A dining chair needs a board across its front, below the seat, to tie the legs together and carry the seat's front edge. Heights are measured down from the top of the legs, sideways positions from the chair's centreline.

- The legs' inner faces are 368 mm apart. Each has two 10 mm holes, 26 mm deep, 14 mm behind the leg's front, at 35 and 69 mm down, to take half of a 50 mm dowel.
- The seat rests on the top edge, level with the legs.
- Two corner blocks press on the back face. Each sends in a 4 mm wood screw, 129.8 mm from the centreline and 12 mm down, reaching 18 mm deep.
- Load: up to 1,300 N down, if a sitter perches on the front edge.
- The front and lower edge are in full view and should look shaped by hand.
- Heated rooms.
- 300 a year, cut with standard cutters.

The lower dowels sit 69 mm down, so the ends must be deep, while the middle can be lighter. I rout the apron from 22 mm cherry, 80 mm deep at the ends and about 42 mm at its shallowest.

With all 1,300 N at mid-span, the moment is 1,300 x 368 / 4 = 120 N m. On 22 x 42 mm that is about 19 MPa, well below cherry's bending strength of roughly 85 MPa.

The scallop starts far enough in to leave about 5 mm of wood under the lower dowel holes, which are 26 mm deep. It then steps up in two curves to a faintly waved middle. Its inside corners have radii of 20 mm or more, which ordinary cutters can follow.

The screw pilots are 2.8 mm wide and 18.5 mm deep, so about 3 mm of wood hides them from the front. Edges are eased to 3 mm, and drawknife marks 0.8 mm deep roughen the face.

The part in FreeCAD (millimetres):

```python
"""Apron. The origin is on the chair's centreline, in the middle of the thickness and 52 mm below the top of the legs; z points up and the front faces -y."""

import math

import FreeCAD as App
import Part
from FreeCAD import Vector

WIDTH = 432
BACK_WIDTH = 372
LEG_W, LEG_D = 32, 34  # the posts are as wide as the legs
EDGE_R = 3  # eased edges
POST_Y = 352
RAIL_T = 22
APRON_H = 80
APRON_EDGE = [(155, 0), (128, 13), (101, 14), (80, 38), (62, 38), (45, 34.5), (23, 39), (0, 34.5)]  # corners of the scallop: x, rise
APRON_R = [50, 50, 14, 20, 50, 50, 50, 50]  # and their radii
SIDE_RAIL_H = 70
GLUE_ROOM = 1
DOWEL_D, DOWEL_L, DOWEL_IN_LEG = 10, 50, 25  # stock fluted dowel, in 10 mm holes
DOWEL_PITCH = 34  # the apron's dowels lie half a pitch below the side rail's
BLOCK_T = 24
BLOCK_SCREW_AT, BLOCK_SCREW_L, BLOCK_GRIP = 60, 40, 22
PILOT_D = 2.8
MARK_R, MARK_RAMP, MARK_RUN, MARK_REACH = 8, 1.2, 90, 60
MARK_DEPTH, NICK_DEPTH = 0.8, 2.6  # in a face; across a corner
APRON_MARKS = [(-140, 2), (-80, 18), (-5, 18), (45, 14), (132, -10)]
APRON_NICKS = [-115, -45, 65, 135]
LEG_X, POST_X = (WIDTH - LEG_W) / 2, (BACK_WIDTH - LEG_W) / 2
FRONT_L = WIDTH - 2 * LEG_W
SPLAY = math.atan2(LEG_X - POST_X, POST_Y - LEG_D)
APRON_Y = EDGE_R + RAIL_T / 2
APRON_DOWEL_DROP = (SIDE_RAIL_H + DOWEL_PITCH) / 2
RAIL_BORE = DOWEL_L - DOWEL_IN_LEG + GLUE_ROOM
RAIL_PILOT = BLOCK_SCREW_L - BLOCK_GRIP + 0.5
HANDS = -1, 1

# The inner corner of apron and side rail, from which the block's screws are set out
BLOCK_X = LEG_X - (APRON_Y + RAIL_T / 2 - LEG_D) * math.tan(SPLAY) - RAIL_T / 2 / math.cos(SPLAY)
PILOT_X = BLOCK_X - BLOCK_SCREW_AT


def marks(face, rows, depth=MARK_DEPTH):
    return [
        face
        * App.Placement(Vector(along, 0, MARK_R - depth), App.Rotation(Vector(0, 0, 1), slant))
        * App.Placement(Vector(0, 0, 0), App.Rotation(Vector(0, 1, 0), -MARK_RAMP))
        for along, slant in rows
    ]


def drawknife():
    y = MARK_REACH
    low_start, low_end = Vector(0, y, -MARK_R), Vector(MARK_RUN, y, -MARK_R)
    high_start, high_end = Vector(0, y, MARK_R), Vector(MARK_RUN, y, MARK_R)
    slot = Part.Wire([
        Part.LineSegment(low_start, low_end).toShape(),
        Part.Arc(low_end, Vector(MARK_RUN + MARK_R, y, 0), high_end).toShape(),
        Part.LineSegment(high_end, high_start).toShape(),
        Part.Arc(high_start, Vector(-MARK_R, y, 0), low_start).toShape(),
    ])
    return Part.Face(slot).extrude(Vector(0, -2 * MARK_REACH, 0))


def rounded(corners, radii):
    """A polygon with its own radius at each corner."""
    bends = []
    for i, (corner, radius) in enumerate(zip(corners, radii)):
        back = (corners[i - 1] - corner).normalize()
        ahead = (corners[(i + 1) % len(corners)] - corner).normalize()
        half = back.getAngle(ahead) / 2
        reach = radius / math.tan(half)
        middle = corner + (back + ahead).normalize() * (radius / math.sin(half) - radius)
        bends.append((corner + back * reach, middle, corner + ahead * reach))

    edges = []
    for i, (start, middle, end) in enumerate(bends):
        edges.append(Part.LineSegment(bends[i - 1][2], start).toShape())
        if radii[i]:
            edges.append(Part.Arc(start, middle, end).toShape())
    return Part.Face(Part.Wire(edges))


def apron_outline():
    half, top = FRONT_L / 2, APRON_DOWEL_DROP
    right = [(half, top), (half, top - APRON_H)] + [(x, top - APRON_H + rise) for x, rise in APRON_EDGE]
    radii = [0, 0] + APRON_R
    corners = right + [(-x, z) for x, z in right[-2::-1]]
    return rounded([Vector(x, RAIL_T / 2, z) for x, z in corners], radii + radii[-2::-1])


apron = apron_outline().extrude(Vector(0, -RAIL_T, 0))
# All edges of the front and back but the upright ones at the ends
eased = [e for e in apron.Edges if e.BoundBox.YLength < 0.1 and e.BoundBox.XLength > 0.1]
apron = apron.makeFillet(EDGE_R, eased)

# Drawknife marks on the front and nicks along its top edge
front = App.Placement(Vector(0, -RAIL_T / 2, 0), App.Rotation(Vector(1, 0, 0), 90))
top_edge = App.Placement(Vector(0, -RAIL_T / 2, APRON_DOWEL_DROP), App.Rotation(Vector(1, 0, 0), 45))
knife = drawknife()
for place in marks(front, APRON_MARKS) + marks(top_edge, [(x, 0) for x in APRON_NICKS], NICK_DEPTH):
    cutter = knife.copy()
    cutter.Placement = place
    apron = apron.cut(cutter)

# Dowel holes in the ends
for hand in HANDS:
    for k in (-1, 1):
        end = Vector(hand * FRONT_L / 2, 0, k * DOWEL_PITCH / 2)
        apron = apron.cut(Part.makeCylinder(DOWEL_D / 2, RAIL_BORE, end, Vector(-hand, 0, 0)))

# Pilots for the block screws, in the back
for hand in HANDS:
    back = Vector(hand * PILOT_X, RAIL_T / 2, APRON_DOWEL_DROP - BLOCK_T / 2)
    apron = apron.cut(Part.makeCylinder(PILOT_D / 2, RAIL_PILOT, back, Vector(0, -1, 0)))

result = apron
Part.show(result)
```
